- Leads returning helium through a pump's domed cap into its iron scroll, and is the seat of the check valve there.
- Datum: floor of the scroll's counterbore; heights up from it, in mm.
- Counterbore: 19 in diameter, 8 deep. Hot gas at 20 bar surrounds it and must not leak into the suction gas at 8 bar.
- Check disc: 16.9 in diameter, in a 17 bore below the floor. At each stop it slams up against this part and must seal.
- Steel cap: a 19.2 hole on the same axis, its outside 33 up. The joint must be gas-tight for good.
- A copper tube, 15.875 outside and 13.5 inside, comes down from above and is torch brazed, clear of the cap.
- The part goes in from above, after the cap is welded on.
- Flow: 4.7 L/s, from 80 mL a turn at 3,500 rpm.
- 2,000 a year.

I turn the stub from S235 bar, because mild steel brazes well both to the cap and to the copper tube.

Its outside is 19.03 mm. That passes the cap's hole with 0.17 mm to spare, the gap for the braze, and then presses 0.03 mm tight into the scroll, which keeps the hot gas out. A short chamfer leads it in.

The lower end is the valve seat. With a 14 mm bore, the disc overlaps it by 1.45 mm all round. After a stop, 12 bar on 224 mm² push the disc up with about 270 N, which press and braze hold. The bore is wider than the tube's, so the stub isn't the narrowest place: 4.7 L/s through 154 mm² is about 30 m/s.

At the top a socket 8 mm deep takes the tube with 0.1 mm of play and leaves a 1.5 mm wall. The stub is 56 mm long, so its upper joint stands 23 mm above the cap, where the torch can get round it.

The model, in OpenSCAD:

```openscad
// Suction stub.

$fn = 96;

STUB_TOP = 448;
SCROLL_Z = 352;
SCROLL_H = 48;
SUCTION_STUB_D = 19;
STUB_SEAT = 8;
TIGHT = 0.03;
SLIP = 0.1;  // in sockets and laps that are brazed or welded
SOCKET = 8;
SUCTION_D = 15.875;
STUB_Z = SCROLL_Z + SCROLL_H - STUB_SEAT;

d = SUCTION_STUB_D;
tube = SUCTION_D;

length = STUB_TOP - STUB_Z;
bore = round(tube - 2);

// Revolves corners (diameter, z) about z.
module turned(profile) {
    rotate_extrude()
        polygon([for (p = profile) [p[0] / 2, p[1]]]);
}

turned([
    [bore, 0],
    [d - 1, 0],
    [d + TIGHT, 1],
    [d + TIGHT, length],
    [tube + SLIP, length],
    [tube + SLIP, length - SOCKET],
    [bore, length - SOCKET]
]);
```
